This is the middle housing of a small geared servo; it carries motor, gears and board. Datum: output axis, Z = 0 at the front cover's seam, X toward the motor.
- Front cover: 45 × 24 mm, R3 corners, from X −9.7; 4 mm posts at X −6.7 and 32.3, Y ±9, down to Z −9, for 2 mm screws from behind.
- Rear cover: seam at Z −16, 3.9 mm spigots 1.2 mm high on the same centres.
- Output: 5 × 8 × 2 bearing, top at Z −7.2, 115 N; 17.1 mm gear down to Z −4.2.
- Fixed pins: 1.5 mm at X 11.05, end Z −9.8, 80 N; 1 mm at X 19.85, end Z −3.8, inside a gear bell of 7.6 mm bore, hub end Z −2.1.
- Motor at X 20.15: 17 mm can, 15 mm flats, face Z −8, 4.2 mm boss. Its pinion meets a 15.8 mm gear on the first pin, Z −6.85 to −5.85.
- Board: 20.2 mm square from X −7.85, front face Z −12.5; its two corners at the output end are notched to X −3.45 and Y ±5.75, round the screw columns.
- 20,000 a year.

One piece has to hold four axes in line, so it is moulded, in PBT-GF30 for stiff pin and bearing seats. A 0.9 mm deck at Z −7.1 divides gears from motor.

The second pin stands almost over the motor's shaft. A tower 6.2 mm across therefore bridges the pinion with a 1 mm roof and carries the pin's seat; it clears the gear bell by 0.4 mm. Its side is open toward the first pin, so the large gear can slide in under the roof.

A cross wall and two buttresses key the motor's flats, and ribs centre the can with 0.05 mm for glue. The bearing's seat is 0.02 mm tight, and its shoulder has a 7 mm hole, so it touches only the outer ring. A thrust ring 0.2 mm high keeps the first gear off the deck.

The end wall is relieved to 17.8 mm across for the output gear, which leaves 0.8 mm of wall. Four ledges carry the board.

The holes for the front cover's posts go down to Z −9.1, which leaves 0.1 mm under the posts. Holes that ended at Z −9, just where the posts do, would have no end gap, and a post moulded a little long would hold the seam open.

The model, in FreeCAD:

```python
"""Middle case."""

import math
import FreeCAD as App
import Part
from FreeCAD import Vector

CASE_L = 45
CASE_W = 24
CASE_R = 3
NEAR_X = -9.7
FAR_X = NEAR_X + CASE_L
SEAM_Z = -16
WALL = 1.4
DRAFT = 0.6
TAPER = math.tan(math.radians(DRAFT))
SEAM_BREAK = 0.15
SEAM_GROOVE = 0.3
SEAM_PAD_W = 5.8
LEAD_IN = 0.3
PLAY = 0.1
INSIDE_R = 0.35
TIGHT = 0.02
PIN_SLIP = 0.02
CORNER_Y = CASE_W / 2 - CASE_R
CORNERS = [(x, y) for x in (NEAR_X + CASE_R, FAR_X - CASE_R) for y in (-CORNER_Y, CORNER_Y)]
POST_D, POST_Z, PIN_BOSS_D, PIN_FLOOR_Z = 4, -9, 3.6, 6.3
GEAR_RELIEF_D = 17.8
DECK_Z, DECK_T = -7.1, 0.9
UNDER_Z = DECK_Z - DECK_T
RIB_T, RIB_Z, CROSS_WALL_Z, BUTTRESS_Y, SKIN = 1.1, -14.5, -11.4, 3, 0.8
COLUMN_REACH, SCREW_CLEAR_D, SPIGOT_H = 2.9, 2.3, 1.2
TOWER_D, TOWER_BORE, TOWER_ROOM_Z, TOWER_Z, TOWER_WINDOW_X = 6.2, 4.25, -5.3, -4.3, 19.1
SHUT_OFF_DRAFT, SHUT_OFF_STEP = 3, 0.35
LOW_SEAT_BOSS_D, LOW_SEAT_HOLE_D, LOW_PIN_BOSS_D = 10.4, 7, 3
LEDGE_XS, LEDGE_L, LEDGE_Y = (-3.1, 11), 1.8, 9.1
MESH_1_CENTRES, MESH_3_CENTRES, MESH_4_CENTRES = 9.1, 8.8, 11.05
SMALL_LEAD_IN = 0.15
MIDDLE_X = MESH_4_CENTRES
SECOND_X, MOTOR_X = MIDDLE_X + MESH_3_CENTRES, MIDDLE_X + MESH_1_CENTRES
MIDDLE_PIN_D, MIDDLE_PIN_L, SECOND_PIN_D, SECOND_PIN_L = 1.5, 16, 1, 10
PIN_TOP_Z = PIN_FLOOR_Z - PLAY
THRUST_D = 3.4
THRUST_H = 0.2
GEAR_2_Z = -5.35
BELL_HUB_Z = 3.25
OUTPUT_Z = -4.2
LOW_BEARING = (5, 8, 2)  # MR85
LOW_BEARING_Z = DECK_Z - PLAY - LOW_BEARING[2]
MOTOR_D = 17
MOTOR_FLATS = 15
GLUE_GAP = 0.05
BOARD_Z = -13.5
BOARD_T = 1


def oblong(x0, x1, width, y, radius, z):
    """A rectangular wire at height z, with rounded corners if it has a radius."""
    y0, y1 = y - width / 2, y + width / 2
    if not radius:
        return Part.makePolygon([Vector(x0, y0, z), Vector(x1, y0, z), Vector(x1, y1, z), Vector(x0, y1, z), Vector(x0, y0, z)])
    r, up = radius, Vector(0, 0, 1)
    return Part.Wire([
        Part.makeLine(Vector(x0 + r, y0, z), Vector(x1 - r, y0, z)),
        Part.makeCircle(r, Vector(x1 - r, y0 + r, z), up, 270, 360),
        Part.makeLine(Vector(x1, y0 + r, z), Vector(x1, y1 - r, z)),
        Part.makeCircle(r, Vector(x1 - r, y1 - r, z), up, 0, 90),
        Part.makeLine(Vector(x1 - r, y1, z), Vector(x0 + r, y1, z)),
        Part.makeCircle(r, Vector(x0 + r, y1 - r, z), up, 90, 180),
        Part.makeLine(Vector(x0, y1 - r, z), Vector(x0, y0 + r, z)),
        Part.makeCircle(r, Vector(x0 + r, y0 + r, z), up, 180, 270),
    ])


def drafted(x0, x1, width, z0, z1, y=0.0, radius=0.0, draft=DRAFT):
    """A solid that has this oblong plan at z0 and narrows toward z1."""
    inset = abs(z1 - z0) * math.tan(math.radians(draft))
    start = oblong(x0, x1, width, y, radius, z0)
    end = oblong(x0 + inset, x1 - inset, width - 2 * inset, y, radius - inset if radius else 0, z1)
    return Part.makeLoft([start, end], True, True)


def outline(inset, z0, z1, draft=DRAFT):
    """The case's plan, drawn in by inset, as a solid from z0 to z1."""
    return drafted(NEAR_X + inset, FAR_X - inset, CASE_W - 2 * inset, z0, z1, radius=CASE_R - inset, draft=draft)


def corner_squares(reach, radius, z0, z1):
    """A square over each corner of the case, reaching in past the screw by reach and widening toward z1."""
    side = 4 * CASE_R
    squares = []
    for x, y in CORNERS:
        mid_x = x + math.copysign(side / 2 - reach, x)
        mid_y = y + math.copysign(side / 2 - reach, y)
        squares.append(drafted(mid_x - side / 2, mid_x + side / 2, side, z0, z1, mid_y, radius, -DRAFT))
    return squares


def room(inset, reach, z0, z1):
    """The space inside the walls and the four corner columns."""
    return outline(inset, z0, z1).cut(corner_squares(reach, reach, z0, z1))


def pegs(places, d, z0, z1, draft=DRAFT):
    """Round posts or cored holes, d across at z0 and narrowing toward z1."""
    way = Vector(0, 0, math.copysign(1, z1 - z0))
    h = abs(z1 - z0)
    r0, r1 = d / 2, d / 2 - h * math.tan(math.radians(draft))
    return [Part.makeCone(r0, r1, h, Vector(x, y, z0), way) for x, y in places]


def seat(x, d, z0, z1, lead_in=LEAD_IN):
    """The core of a parallel seat or bore, open at z0 and going down to z1."""
    bore = Part.makeCylinder(d / 2, z0 - z1, Vector(x, 0, z1))
    flare = Part.makeCone(d / 2, d / 2 + lead_in, lead_in, Vector(x, 0, z0 - lead_in))
    return bore.fuse(flare).removeSplitter()


def level_edges(part, z):
    return [e for e in part.Edges if all(abs(v.Z - z) < 1e-4 for v in e.Vertexes)]


def tower_core():
    """The room under the tower, and the window through which gear 1 reaches the motor pinion."""
    core = pegs([(MOTOR_X, 0)], TOWER_D + 2 * SHUT_OFF_STEP, UNDER_Z, TOWER_ROOM_Z, SHUT_OFF_DRAFT)[0]
    core = core.common(drafted(MIDDLE_X, TOWER_WINDOW_X + PLAY, CASE_W, UNDER_Z, TOWER_ROOM_Z, draft=SHUT_OFF_DRAFT))
    return core.fuse(pegs([(MOTOR_X, 0)], TOWER_BORE, UNDER_Z, TOWER_ROOM_Z)).removeSplitter()


seam_inset = -SEAM_Z * TAPER
groove = Part.makeBox(CASE_L + 2 * WALL, CASE_W + 2 * WALL, SEAM_GROOVE, Vector(NEAR_X - WALL, -CASE_W / 2 - WALL, SEAM_Z))
groove = groove.cut(outline(seam_inset + SEAM_GROOVE, SEAM_Z, SEAM_Z + SEAM_GROOVE, draft=0))
groove = groove.cut(Part.makeBox(3 * WALL, SEAM_PAD_W, SEAM_GROOVE, Vector(FAR_X - WALL, -SEAM_PAD_W / 2, SEAM_Z)))

case = outline(0, 0, SEAM_Z)
case = case.makeChamfer(SEAM_BREAK, level_edges(case, 0))
case = case.cut(groove)

# Gear chamber above the deck, with the corners opened for the cover's posts and a gap under their ends.
chamber = outline(WALL, 0, DECK_Z)
case = case.cut(chamber.makeFillet(INSIDE_R, level_edges(chamber, DECK_Z)))
case = case.cut(pegs(CORNERS, POST_D + PLAY, 0, POST_Z - PLAY))
case = case.cut(pegs([(0, 0)], GEAR_RELIEF_D, 0, OUTPUT_Z - LEAD_IN))

# Motor and board chamber below it, with screw columns.
chamber = room(WALL + seam_inset / 2, COLUMN_REACH, SEAM_Z, UNDER_Z)
case = case.cut(chamber.makeFillet(INSIDE_R, level_edges(chamber, UNDER_Z)))
case = case.cut(pegs(CORNERS, SCREW_CLEAR_D, SEAM_Z, POST_Z))
case = case.cut(pegs(CORNERS, POST_D, SEAM_Z, SEAM_Z + SPIGOT_H + PLAY))

# A cross wall and two buttresses key the motor's flats; side ribs centre it.
flat = MOTOR_FLATS / 2 + GLUE_GAP
case = case.fuse(drafted(MOTOR_X - flat - RIB_T, MOTOR_X - flat, CASE_W - WALL, UNDER_Z, CROSS_WALL_Z)).removeSplitter()
for side in (-1, 1):
    case = case.fuse(drafted(MOTOR_X + flat, FAR_X - WALL / 2, RIB_T, UNDER_Z, RIB_Z, side * BUTTRESS_Y))
    rib_w = (CASE_W - WALL - MOTOR_D) / 2 - GLUE_GAP
    case = case.fuse(drafted(MOTOR_X - RIB_T / 2, MOTOR_X + RIB_T / 2, rib_w, UNDER_Z, RIB_Z, side * (CASE_W - WALL - rib_w) / 2))
    # Ledges carry the board.
    ledge_w = (CASE_W - WALL) / 2 - LEDGE_Y
    for x in LEDGE_XS:
        case = case.fuse(drafted(x - LEDGE_L / 2, x + LEDGE_L / 2, ledge_w, UNDER_Z, BOARD_Z + BOARD_T, side * (LEDGE_Y + ledge_w / 2)))
    case = case.removeSplitter()

# Seat of the lower bearing; its shoulder meets the outer ring only.
case = case.fuse(pegs([(0, 0)], LOW_SEAT_BOSS_D, UNDER_Z, LOW_BEARING_Z - SKIN)).removeSplitter()
case = case.cut(seat(0, LOW_BEARING[1] - TIGHT, DECK_Z, LOW_BEARING_Z))
case = case.cut(pegs([(0, 0)], LOW_SEAT_HOLE_D, LOW_BEARING_Z, LOW_BEARING_Z - SKIN))

# Seat of the middle pin, with a thrust ring for gear 1.
case = case.fuse(pegs([(MIDDLE_X, 0)], THRUST_D, DECK_Z, DECK_Z + THRUST_H)).removeSplitter()
case = case.fuse(pegs([(MIDDLE_X, 0)], LOW_PIN_BOSS_D, UNDER_Z, PIN_TOP_Z - MIDDLE_PIN_L - SKIN)).removeSplitter()
case = case.cut(seat(MIDDLE_X, MIDDLE_PIN_D + PIN_SLIP, DECK_Z + THRUST_H, PIN_TOP_Z - MIDDLE_PIN_L, SMALL_LEAD_IN))

# The tower bridges the motor pinion and carries the second pin.
boss_z = GEAR_2_Z + BELL_HUB_Z - PLAY
case = case.fuse(pegs([(MOTOR_X, 0)], TOWER_D, DECK_Z, TOWER_Z)).removeSplitter()
case = case.fuse(pegs([(SECOND_X, 0)], PIN_BOSS_D, TOWER_Z, boss_z)).removeSplitter()
# The full circles where the second pin's boss and the lower bearing's boss begin.
boss_roots = [
    e
    for z, d in ((TOWER_Z, PIN_BOSS_D), (UNDER_Z, LOW_SEAT_BOSS_D))
    for e in level_edges(case, z)
    if abs(e.Length - math.pi * d) < 1e-3
]
case = case.makeFillet(INSIDE_R, boss_roots)
case = case.cut(tower_core())
case = case.cut(seat(SECOND_X, SECOND_PIN_D + PIN_SLIP, boss_z, PIN_TOP_Z - SECOND_PIN_L, SMALL_LEAD_IN))

result = case.removeSplitter()
Part.show(result)
```
